- The arm of a limit switch: it carries the roller and sets its distance from the pivot, anywhere from 35 to 75 mm, readable to 1 mm.
- Datum: roller centre. The roller is 17.5 mm across, on a pin with a 3.4 mm tail riveted through the arm.
- An M4 clamp screw with a 12 mm washer holds the arm. It sits 12.3 mm from the pivot, so 22.7 to 62.7 mm from the roller centre.
- Behind the arm is a steel channel, 17 mm wide inside with 2.5 mm flanges. It ends 4.4 mm beyond the screw, on the roller's side.
- Load at the roller: 40 N along the swing and 40 N sideways, at any setting.
- A weak spring returns the arm, so keep it light.
- Oil mist and splashes. 100,000 a year.

A slot gives stepless setting with one screw. It starts 16.5 mm from the roller centre and is 57.3 mm long, which lets the radius run from 31 to 84 mm. Ticks coined every 1 mm on the face, each tenth one shorter, show the setting.

I use S355 steel, 2.5 mm thick and nickel plated, pierced and blanked in a progressive die. The 15.8 mm width slips into the channel and leaves a 4.8 mm rail on each side of the slot. The end tapers to a 4.4 mm radius behind the roller, which saves weight where it counts most.

Along the swing the lever stands on edge and is strong. The sideways load sets the sheet. At 75 mm the 40 N acts 58 mm beyond the channel, and the two rails, 2.35 mm thick under the ticks, see about 265 MPa against a yield of 355 MPa. A 1.9 mm sheet would save 4 g, but its rails would see about 470 MPa and hold 40 N only to a radius of about 60 mm. I ask the roller pin's designer for a tail 0.6 mm longer, to rivet through the 2.5 mm.

CAD program (CadQuery, mm):

```python
"""Lever, roller end up (+Z), ticked face to the front (-Y).

The origin is on the ticked face, 32.3 mm below the roller centre: on the pivot axis when the arm is set to that radius.
"""

from math import cos, radians, sin
import cadquery as cq

LEVER_T = 2.5
LEVER_W = 15.8
LEVER_FOOT = -45.5
LEVER_R = 2
TAPER_Z, TAPER_ANGLE, ROLLER_Z = 17.8, 13, 32.3
END_R = LEVER_W / 2 * cos(radians(TAPER_ANGLE)) - (ROLLER_Z - TAPER_Z) * sin(radians(TAPER_ANGLE))
SLOT_W = 6.2
SLOT_FOOT = -41.5
TICKS, TICK_TOP, TICK_PITCH, TICK_L, TENTH_L, TICK_W, TICK_DEPTH = 61, 18.9, 1, 14, 10.5, 0.2, 0.15
SLOT_TOP = 15.8
TAIL_HOLE = 3.5


def ticks():  # the lever's scale; every tenth tick is short
    marks = cq.Workplane("XZ")
    for k in range(TICKS):
        marks = marks.moveTo(0, TICK_TOP - k * TICK_PITCH).rect(TICK_L if k % 10 else TENTH_L, TICK_W)
    return marks.extrude(-TICK_DEPTH)


end_x = END_R * cos(radians(TAPER_ANGLE))
end_z = ROLLER_Z + END_R * sin(radians(TAPER_ANGLE))

lever = (
    cq.Workplane("XZ")
    .moveTo(-LEVER_W / 2, LEVER_FOOT)
    .lineTo(LEVER_W / 2, LEVER_FOOT)
    .lineTo(LEVER_W / 2, TAPER_Z)
    .lineTo(end_x, end_z)
    .threePointArc((0, ROLLER_Z + END_R), (-end_x, end_z))
    .lineTo(-LEVER_W / 2, TAPER_Z)
    .close()
    .moveTo(0, (SLOT_TOP + SLOT_FOOT) / 2)
    .slot2D(SLOT_TOP - SLOT_FOOT, SLOT_W, 90)
    .moveTo(0, ROLLER_Z)
    .circle(TAIL_HOLE / 2)
    .extrude(-LEVER_T)
    .edges("|Y and <Z")
    .fillet(LEVER_R)
    .cut(ticks())
)

result = lever
```
